- Last gear of a crawler's track drive; it turns the sprocket shaft.
- Mating gear: 24 teeth, module 1, 20° pressure angle, profile shift −0.25, 5 mm wide, centre 23.5 mm away.
- Shaft end: a hexagon 6.8 mm across flats and 5 mm long, with corners rounded to 0.6 mm. Behind it the shaft is round, 8 mm in diameter, which leaves a shoulder.
- Room: a pocket of 13 mm radius about the shaft and 5.4 mm deep, closed by a cover. The shaft's shoulder stands 0.2 mm above its floor.
- Load: 4.6 N m rated, 7 N m peak, both ways, at 60 rpm.
- Sealed from water.
- 80 a year.

The centre distance sets the teeth: 2 × 23.5 − 24 = 23 at module 1. The mate is shifted in by 0.25, so this wheel is shifted out by 0.25 and the centres stay standard. Its tip diameter is then 25.5 mm, which leaves 0.25 mm to the pocket's wall.

At the peak the teeth carry 7 / 0.0115 = 609 N. On a 5 mm face, with a form factor of about 0.35, that bends the roots with 609 / (5 × 1 × 0.35) = 350 MPa, in both directions. Aluminium or soft steel won't last at that, so I use 16MnCr5, hobbed and case-hardened, with its faces ground.

The bore is a broached hexagon 6.9 mm across flats. It slides on by hand with 0.1 mm of play and needs no key. The shaft's shoulder and the cover keep the wheel in its place, clear of the pocket's floor, so it has no hub and no screw.

The model, in FreeCAD:

```python
"""Spur wheel."""

import math
import FreeCAD as App
import Part
from FreeCAD import Vector


def polar(r, angle):
    return Vector(r * math.cos(math.radians(angle)), r * math.sin(math.radians(angle)), 0)


DOWN = Vector(0, 0, -1)
SIDES = (-1, 1)
MODULE = 1
BACKLASH = 0.08
GEAR_W = 5
WHEEL_TEETH = 23
SHIFT = 0.25
WHEEL_HEX = 6.8
HEX_PLAY = 0.1
HEX_R = 0.6


def pocket(part, sketch, z, depth):
    """Cuts a sketch from height z: downward, or upward if depth is negative."""
    return part.cut(sketch.translated(Vector(0, 0, z)).extrude(DOWN * depth))


def half_tooth(teeth, module, backlash, r, shift=0):
    """Half the angle that a 20 degree involute tooth spans at radius r."""
    involute = lambda a: math.tan(a) - a
    pitch, pressure = module * teeth / 2, math.radians(20)
    base, thick = pitch * math.cos(pressure), module * (math.pi / 2 + 2 * shift * math.tan(pressure)) - backlash
    return math.degrees(thick / (2 * pitch) + involute(pressure) - involute(math.acos(base / max(r, base))))


def line(a, b):
    return Part.LineSegment(a, b).toShape()


def arc(a, b, c):
    return Part.Arc(a, b, c).toShape()


def spline(points):
    curve = Part.BSplineCurve()
    curve.interpolate(points)
    return curve.toShape()


def drive_hex(across):
    corners = []
    for angle in range(0, 360, 60):
        center = polar((across / 2 - HEX_R) / math.cos(math.radians(30)), angle)
        corners.append([center + polar(HEX_R, angle + a) for a in (-30, 0, 30)])
    edges = []
    for k, corner in enumerate(corners):
        edges.append(arc(*corner))
        edges.append(line(corner[-1], corners[(k + 1) % 6][0]))
    return Part.Face(Part.Wire(edges))


def spur_blank(teeth, shift):
    pitch = MODULE * teeth / 2
    root, tip = pitch + (shift - 1.25) * MODULE, pitch + (shift + 1) * MODULE
    start = max(pitch * math.cos(math.radians(20)), root + 0.1)
    radii = [start + (tip - start) * k / 4 for k in range(5)]
    edges = []
    for k in range(teeth):
        mid, foot = 360 * k / teeth, half_tooth(teeth, MODULE, BACKLASH, start, shift)
        rising, falling = [[polar(r, mid + s * half_tooth(teeth, MODULE, BACKLASH, r, shift)) for r in radii] for s in SIDES]
        edges += [
            line(polar(root, mid - foot), rising[0]),
            spline(rising),
            arc(rising[-1], polar(tip, mid), falling[-1]),
            spline(falling),
            line(falling[0], polar(root, mid + foot)),
            arc(polar(root, mid + foot), polar(root, mid + 180 / teeth), polar(root, mid + 360 / teeth - foot)),
        ]
    return Part.Face(Part.Wire(edges)).extrude(Vector(0, 0, GEAR_W))


gear = spur_blank(WHEEL_TEETH, SHIFT)
gear = pocket(gear, drive_hex(WHEEL_HEX + HEX_PLAY), GEAR_W, GEAR_W)

result = gear
Part.show(result)
```
